Two hot-melt units stand side by side behind a machine's work table, and this part is the shelf under them. Datum: machine centreline, and the line through both units' middles, y to the rear.

- Unit middles: x = −270 and x = 380. Each weighs 36 kg full and stands on two 22 mm wide feet, 246 mm long front to back.
- Each is held by four M5 screws on 476 x 190 mm, driven from above with no access below.
- From each middle, a hose fitting 22 mm across passes down at (142, 20), and cable bundles at (−40, 95) and (100, −80), each in a grommet for a 36 mm hole.
- The shelf rests on 40 mm tubes with 3 mm corner radii. Their outer faces are at x = ±650 and y = 172. The front tube spans y = −193 to −153. The right tube has 9.5 mm holes in its top at x = 618, y = ±95, under the right unit's outer screws.
- The table's rear edge is at y = −168.

60 a year.

A flat sheet is enough, because each unit's feet end close to the supporting tubes. A quarter of 36 kg is 88 N, acting 30 mm from the front tube. Counting only the 22 mm under the foot, 3 mm steel has a section modulus of 33 mm³, so it sees 80 MPa.

S235 welds to the tubes and is coated with them. The outline is 1288 x 332 mm. At the sides and rear it stops 6 mm inside the tube faces: 3 mm for the corner radius and 3 mm of flat for the weld. In front it leaves 2 mm to the table. A weld bead on that edge would foul the table, so the front is stitched from below, along the tube's rear corner.

Screws from above need fixed threads, so eight 7 mm holes take M5 rivet nuts. They are cut small and drilled to size for a good grip. The two nuts at x = 618 reach into the right tube through its 9.5 mm holes. The hose fittings get 28 mm holes, which leave 3 mm all round, and the four cable holes are 36 mm. Everything else is one laser cut without bends.

CAD program (build123d, mm):

```python
"""Deck."""

from functools import cache
from build123d import *

UP = (0, 0, 1)
SIDES = (-1, 1)
CUT = Mode.SUBTRACT
RIVET_HOLE = 7


def grid(dx, dy, x=0, y=0):
    """The four corners of a pattern about (x, y)."""
    return [(x + a * dx / 2, y + b * dy / 2) for a in SIDES for b in SIDES]


WIDTH = 1300
DEPTH = 980
TUBE_R = 3
WIDE_WAY = 36
NIPPLE_WAY = 28  # in this shelf and in each unit's base
DECK_T, DECK_FRONT = 3, 642  # the melters' shelf behind the table
TABLE_W = WIDTH / 2
STATION_X = TABLE_W / 2
MELTER_X, MELTER_Y = 55, 808  # x from the middle of each half of the machine, y from the machine's front
PLINTH_SCREWS = grid(476, 190)
GALLERY_Y = 20
HOSE_X = 142
POWER_WAY, SIGNAL_WAY = (-40, 95), (100, -80)


def block(xs, ys, zs, mode=Mode.ADD):
    """A block between two x, two y and two z; one number is a width about 0."""
    spans = [sorted(v) if isinstance(v, tuple) else (-v / 2, v / 2) for v in (xs, ys, zs)]
    with Locations(tuple(a for a, b in spans)):
        Box(*(b - a for a, b in spans), align=Align.MIN, mode=mode)


def rods(d, spots, way, length, mode=Mode.ADD):
    with Locations(*[Plane(at, z_dir=way).location for at in spots]):
        Cylinder(d / 2, length, align=(Align.CENTER, Align.CENTER, Align.MIN), mode=mode)


def holes(d, spots, way, depth):
    rods(d, spots, way, depth, CUT)


@cache
def make_deck():
    """Carries both melters; its origin is on the line through their middles."""
    with BuildPart() as part:
        block(WIDTH - 4 * TUBE_R, (DECK_FRONT - MELTER_Y, DEPTH - 2 * TUBE_R - MELTER_Y), (0, DECK_T))
        for s in SIDES:
            middle = s * STATION_X + MELTER_X
            holes(RIVET_HOLE, [(middle + x, y, 0) for x, y in PLINTH_SCREWS], UP, DECK_T)
            holes(NIPPLE_WAY, [(middle + HOSE_X, GALLERY_Y, 0)], UP, DECK_T)
            holes(WIDE_WAY, [(middle + x, y, 0) for x, y in (POWER_WAY, SIGNAL_WAY)], UP, DECK_T)
    return part.part


result = make_deck()
```
